On a sprayer's boom, the upright post that carries a folding wing needs a stiffener at its joints with the boom tube and the stay above it. With x from the machine's centre plane and heights from the boom tube's middle, the 40 mm square post spans x = 1,218 to 1,258; the 40 mm square boom butts against it at height 0, and a stay 30 mm deep, falling outward at 9.5 degrees, meets it at about 257 mm, all with their rear faces flush. The wing puts 400 N at x = 2,636 in a jolt and moves just outside the post; 80 pieces go into a year's machines, which are washed and work in spray.

The wing tries to tip the post: 400 N × 1.4 m = 560 N m, which pulls the stay and pushes the boom with about 2.2 kN each. Thin tubes welded end-on take that in short welds, so I lay one flat plate over the flush rear faces and tie all three tubes together.

It is 3 mm S355, laser cut, with no bends. Where it crosses from post to stay it is about 60 mm high, and the stay pulls about 27 mm above the middle of that height. Even the whole 2.2 kN would give 12 MPa of tension and 2,200 × 27 / (3 × 60² / 6) = 33 MPa of bending, 45 MPa in all, where the steel yields at 355 MPa. The welds at the tubes' ends stay, and keep the plate from bending out of its plane.

The plate laps the stay by 35 mm and the boom by 25 mm along their length. Between them it narrows to the post, because the open corner carries little. It stops 12 mm short of the post's outer edge, which leaves a land for the weld and keeps it away from the moving wing. Corners are rounded to 3 mm, and it is powder coated with the boom after welding.

The part in FreeCAD (millimetres):

```python
"""Post gusset."""

import FreeCAD as App
import Part
from FreeCAD import Vector
from math import radians, tan

rail_x = 460
boom_tube = (40, 40, 2)
upright_tube = (40, 50, 3)
boom_half_w = boom_tube[0] / 2
stay_start_z = 380
stay_angle = 9.5
centre_half = 1258
gusset_t = 3


def stay_z(x):
    """Height of the stays' middle above the boom."""
    return stay_start_z - (x - rail_x - upright_tube[1] / 2) * tan(radians(stay_angle))


post_in = centre_half - boom_tube[1]


def make_upright_plate(edge, t, r):
    """A flat plate in the xz plane."""
    points = [Vector(x, -t / 2, z) for x, z in edge]
    plate = Part.Face(Part.makePolygon(points + points[:1])).extrude(Vector(0, t, 0))
    corners = [e for e in plate.Edges if e.BoundBox.YLength > t / 2]
    return plate.makeFillet(r, corners)


x, toe, top = centre_half - 12, post_in - 35, lambda at: stay_z(at) + 4
edge = [(x, 4), (x, top(x)), (toe, top(toe)), (toe, top(toe) - 24), (post_in, 200), (post_in, 160), (toe + 10, boom_half_w + 6), (toe + 10, 4)]

result = make_upright_plate(edge, gusset_t, r=3)
Part.show(result)
```
